This body joins the last two axes of a robot that lifts 50 kg, 2.1 m out from its shoulder. From their crossing, x runs to the tool along J6, y along J5. J5's reducer seats at y = −88 (pilot Ø130, 22 deep; twenty M5 on 146 mm). J6's seats at x = 100 (pilot Ø100, 12 deep; twelve M5 on 127 mm). J6's motor seats from behind at x = 30 (pilot Ø50, four M5 on 70 mm), with a 35 × 52 × 7 shaft seal before it. A cable tube's Ø64 flange seats at y = −57.5 (three M4 on 52 mm); two cables go from it to the motor's tail. The body swings ±120° past a forearm wall 93 mm from J5, and needs a zero mark beside the forearm's end face at y = −114, 25° below x. J6's zero mark lies in the front rim, toward +y, in line with the tool flange's. Peak torques are 560 N m on J5 and 304 on J6; 300 a year.

Each kilogram here costs the shoulder 21 N m, so the body is of A356 and hollow, where iron would weigh over two and a half times as much. Sand casting suits 300 a year: one core runs along J6, and a second forms the J5 side.

Around J6 it is a Ø140 barrel, as wide as the reducer's flange. The bores that centre reducer, shaft seal and motor are all cut from the front in one setting, because the motor's shaft drives that reducer directly. The motor's tail stays outside, which keeps the barrel short and the motor cooler.

A round neck leads from the barrel to J5's Ø160 flange, and two ribs stiffen the corner toward the tool. Panels above and below are sunk to 56 mm from the middle. A channel beside the motor takes the two cables to the rear. A narrow lug reaches over J5's reducer with the zero notch; it stays within 89 mm of J5 and ends 3 mm short of the forearm's face.

The part in FreeCAD (millimetres):

```python
"""Wrist body."""

import math
import FreeCAD as App
import Part
from FreeCAD import Vector

STOCK = 3
LEAD = 1
BREAK = 0.5  # off the cut edges that a hand meets
PLAY, MILLED_PLAY = 0.03, 0.1  # off a ground pilot in its H7 seat, and off a milled one
OPEN = MILLED_PLAY - PLAY  # J5's large seat, in aluminium, is milled and this much wider
PITCH = {4: 0.7, 5: 0.8}
NOTCH_W, NOTCH_H = 6, 3  # each axis has a pair of notches that line up at its zero and take a gauge key


def polar(r, angle):
    return (r * math.cos(math.radians(angle)), r * math.sin(math.radians(angle)))


def bolts(circle, count, first=0):
    """The points of a screw circle: diameter, count and the first screw's angle."""
    return [polar(circle / 2, first + 360 * k / count) for k in range(count)]


# The bought reducers and the servo motor
SW5_FLANGE_D, SW5_BODY_D, SW5_BACK, SW5_CASE_BOLTS = 160, 130, 22, bolts(146, 20)
SW6_BODY_D, SW6_BACK, SW6_CASE_BOLTS = 100, 12, bolts(127, 12, 15)
M60_PILOT_D, M60_BOLTS = 50, bolts(70, 4, 45)


def facing(way, x=0, y=0, z=0):
    """The placement at x, y, z that looks along "+x", "-y" and so on. Its u is x, or y where it looks along x."""
    normal = Vector(*[(way[1] == a) * (1 if way[0] == "+" else -1) for a in "xyz"])
    u = Vector(0, 1, 0) if way[1] == "x" else Vector(1, 0, 0)
    return App.Placement(Vector(x, y, z), App.Rotation(u, normal.cross(u), normal, "ZXY"))


def shape(points, rounds=()):
    """A polygon as a face; rounds: (corner's number, radius) pairs."""
    points = [Vector(*p) for p in points]
    radii = dict(rounds)
    corners = []
    for k, p in enumerate(points):
        if k not in radii:
            corners.append([p])
            continue
        r = radii[k]
        a = (points[k - 1] - p).normalize()
        b = (points[(k + 1) % len(points)] - p).normalize()
        half = a.getAngle(b) / 2
        reach = r / math.tan(half)
        middle = p + (a + b).normalize() * (r / math.sin(half) - r)
        corners.append([p + a * reach, middle, p + b * reach])
    edges = []
    for k, corner in enumerate(corners):
        if len(corner) == 3:
            edges.append(Part.Arc(*corner).toShape())
        edges.append(Part.LineSegment(corner[-1], corners[(k + 1) % len(corners)][0]).toShape())
    return Part.Face(Part.Wire(edges))


def widened(points, gap):
    """The corners of a counterclockwise polygon whose sides are moved out by the gap."""
    points = [Vector(*p) for p in points]
    moved = []
    for k, p in enumerate(points):
        a = (p - points[k - 1]).normalize()
        b = (points[(k + 1) % len(points)] - p).normalize()
        moved.append(p + Vector(a.y + b.y, -a.x - b.x, 0) * (gap / (1 + a.dot(b))))
    return moved


def spun(profile, place, rounds=()):
    """A body of revolution about the placement's normal, from (radius, height) corners; rounds: (corner's number, radius)."""
    face = shape(profile, rounds).rotated(Vector(0, 0, 0), Vector(1, 0, 0), 90)
    return face.revolve(Vector(0, 0, 0), Vector(0, 0, 1), 360).transformed(place.toMatrix())


def prism(place, face, depth):
    """A face drawn in x and y, laid on the placement and raised along its normal."""
    return face.extrude(Vector(0, 0, depth)).transformed(place.toMatrix())


def flat(face, d):
    """A face milled right across."""
    return prism(face, Part.Face(Part.Wire(Part.makeCircle(d / 2))), STOCK + 1)


def bore(face, d, depth, lead=LEAD):
    """A round seat, with a chamfer at its mouth."""
    r = d / 2
    mouth = [(r, -lead), (r + lead, 0), (r + lead, 1)] if lead else [(r, 1)]
    return spun([(0, -depth), (r, -depth), *mouth, (0, 1)], face)


def lead_in(face, d, lead=LEAD):
    """The chamfer at the mouth of a seat or hole that is cut from its other end."""
    r = d / 2
    return spun([(0, -lead - BREAK), (r - BREAK, -lead - BREAK), (r + lead, 0), (r + lead, 1), (0, 1)], face)


def notch(face, angle, radii):
    """A zero notch in a face; it points at the face's origin, and its round ends lie on two radii."""
    r0, r1 = radii
    r = NOTCH_W / 2
    slot = Part.Wire([
        Part.LineSegment(Vector(r0, -r, 0), Vector(r1, -r, 0)).toShape(),
        Part.Arc(Vector(r1, -r, 0), Vector(r1 + r, 0, 0), Vector(r1, r, 0)).toShape(),
        Part.LineSegment(Vector(r1, r, 0), Vector(r0, r, 0)).toShape(),
        Part.Arc(Vector(r0, r, 0), Vector(r0 - r, 0, 0), Vector(r0, -r, 0)).toShape(),
    ])
    turn = App.Placement(Vector(0, 0, 0), App.Rotation(Vector(0, 0, 1), angle))
    low = App.Placement(Vector(0, 0, -NOTCH_H), App.Rotation())
    return prism(face * turn * low, Part.Face(slot), NOTCH_H + 2)


def tapped(face, points, m, depth):
    """Tapped holes, each with its core drilled deeper than the thread."""
    r = m / 2
    core = r - PITCH[m] / 2
    end = -depth - 3 * PITCH[m]
    profile = [(0, end), (core, end), (core, -depth), (r, -depth), (r, 1), (0, 1)]
    return [spun(profile, face * App.Placement(Vector(*p), App.Rotation())) for p in points]


J5_CASE_Y = -88
J5_ZERO = -25  # degrees from x toward z, where this body's notch meets the forearm's
WRIST_R, WRIST_FRONT, WRIST_REAR, WRIST_PANEL = 70, 100, -20, 56
WRIST_LUG = (82, 88, 7, -111)  # it reaches over J5's ring: inner and outer radius, half width, end
J6_MOTOR_X, J6_WALL_X, J6_SEAL = 30, 44, (35, 52, 7)
J5_TUBE_D, J5_TUBE_FLANGE_D, J5_TUBE_Y, J5_TUBE_BOLTS, WRIST_WAY_Y = 30, 64, -57.5, bolts(52, 3), -50
SW5_AT = facing("-y", y=J5_CASE_Y)
SW6_AT = facing("+x", WRIST_FRONT)
J5_TUBE_AT = facing("-y", y=J5_TUBE_Y)
J6_MOTOR_BACK = facing("-x", J6_MOTOR_X)


def wrist_rooms():
    pilot_r, neck = SW6_BODY_D / 2 - STOCK, M60_PILOT_D / 2 - STOCK
    rear = spun([(0, -90), (50, -90), (50, WRIST_REAR - 10), (44, WRIST_REAR + 1), (44, J6_MOTOR_X - STOCK), (neck, J6_MOTOR_X - STOCK), (neck, J6_WALL_X), (pilot_r, J6_WALL_X), (pilot_r, WRIST_FRONT + 10), (0, WRIST_FRONT + 10)], facing("+x"), [(7, 8)])
    way = prism(facing("+x", -90), shape([(WRIST_WAY_Y, -17), (-20, -19), (-20, 19), (WRIST_WAY_Y, 17)], [(0, 6), (3, 6)]), 108)
    depth = SW5_BACK + 1 - STOCK
    case = Part.makeCylinder(SW5_BODY_D / 2 - STOCK, depth + 10, Vector(0, J5_CASE_Y + depth, 0), Vector(0, -1, 0))
    return [rear.fuse(way), case]


def wrist_casting():
    r0, r1, half, end = WRIST_LUG

    # the round back is tangent to the barrel at x = 32 and ends at a radius of 50
    run, drop = 32 - WRIST_REAR, WRIST_R - 50
    back_r = (run ** 2 + drop ** 2) / (2 * drop)
    turn = math.atan2(drop, run)
    middle = Vector(32 - back_r * math.sin(turn), WRIST_R - back_r + back_r * math.cos(turn), 0)
    sides = Part.makePolygon([Vector(32, WRIST_R, 0), Vector(WRIST_FRONT + STOCK, WRIST_R, 0), Vector(WRIST_FRONT + STOCK, 0, 0), Vector(WRIST_REAR, 0, 0), Vector(WRIST_REAR, 50, 0)])
    back = Part.Arc(Vector(WRIST_REAR, 50, 0), middle, Vector(32, WRIST_R, 0)).toShape()
    profile = Part.Face(Part.Wire([*sides.Edges, back]))
    casting = profile.revolve(Vector(0, 0, 0), Vector(1, 0, 0), 360)
    casting = casting.fuse(spun([(0, STOCK), (SW5_FLANGE_D / 2, STOCK), (SW5_FLANGE_D / 2, -13), (68, -36), (55, -96), (30, -122), (0, -122)], SW5_AT, [(2, 8), (3, 60), (4, 50)])).removeSplitter()

    # the side panels open outward with 20 degrees of draft
    outline = [(-60, -22), (8, -24), (68, -40), (68, 38), (-60, 38)]
    gap = 20 * math.tan(math.radians(20))
    floor = shape(outline, [(1, 40), (2, 12), (3, 12)]).OuterWire
    mouth = shape(widened(outline, gap), [(1, 40 - gap), (2, 12 + gap), (3, 12 + gap)]).OuterWire
    panel = Part.makeLoft([floor.translated(Vector(0, 0, WRIST_PANEL)), mouth.translated(Vector(0, 0, WRIST_PANEL + 20))], True, True)
    casting = casting.cut([panel, panel.mirror(Vector(0, 0, 0), Vector(0, 0, 1))]).removeSplitter()

    ribs = [prism(facing("+z", z=z - 3), shape([(60, -60), (96, -60), (96, -69), (78, -84), (60, -84)]), 6) for z in (-7, 7)]
    lug = shape([(64, -62), (r1, J5_CASE_Y + 6), (r1, end), (r0, end), (r0, J5_CASE_Y - STOCK), (64, J5_CASE_Y - STOCK)], [(1, 6)])
    lug = prism(facing("+z", z=-half), lug, 2 * half).rotated(Vector(0, 0, 0), Vector(0, 1, 0), -J5_ZERO)
    casting = casting.fuse([*ribs, lug]).removeSplitter()
    return casting.cut(wrist_rooms()).removeSplitter()


WRIST_CUTS = [
    # J5 case face
    flat(SW5_AT, SW5_FLANGE_D + 2),
    # J5 case pilot
    bore(SW5_AT, SW5_BODY_D + OPEN, SW5_BACK + 1),
    # J5 tube seat
    bore(facing("-y", y=J5_CASE_Y + SW5_BACK + 1), J5_TUBE_FLANGE_D, J5_TUBE_Y - J5_CASE_Y - SW5_BACK - 1),
    # J5 tube passage
    bore(J5_TUBE_AT, J5_TUBE_D, WRIST_WAY_Y - J5_TUBE_Y + 2, lead=0),
    # J5 tube screws
    *tapped(J5_TUBE_AT, J5_TUBE_BOLTS, 4, 8.5),
    # J5 case screws
    *tapped(SW5_AT, SW5_CASE_BOLTS, 5, 14),
    # J5 zero
    notch(facing("-y", y=WRIST_LUG[3]), J5_ZERO, (WRIST_LUG[0] - 2, WRIST_LUG[1] + 2)),
    # J6 case face
    flat(SW6_AT, 2 * WRIST_R + 2),
    # J6 case pilot
    bore(SW6_AT, SW6_BODY_D, SW6_BACK + 1),
    # J6 seal seat
    bore(facing("+x", J6_WALL_X), J6_SEAL[1], J6_SEAL[2]),
    # J6 motor pilot, in line with the case's pilot, from the same side
    bore(facing("+x", J6_WALL_X - J6_SEAL[2]), M60_PILOT_D, J6_WALL_X - J6_SEAL[2] - J6_MOTOR_X + STOCK + 1, lead=0),
    # J6 case screws
    *tapped(SW6_AT, SW6_CASE_BOLTS, 5, 13),
    # J6 zero
    notch(SW6_AT, 0, (WRIST_R - 3, WRIST_R + 2)),
    # J6 motor face
    bore(facing("-x", J6_MOTOR_X - STOCK), 85, STOCK, lead=0),
    # J6 motor pilot's mouth
    lead_in(J6_MOTOR_BACK, M60_PILOT_D, 0.5),
    # J6 motor screws
    *tapped(J6_MOTOR_BACK, M60_BOLTS, 5, 8.5),
]

result = wrist_casting().cut(WRIST_CUTS)
Part.show(result)
```
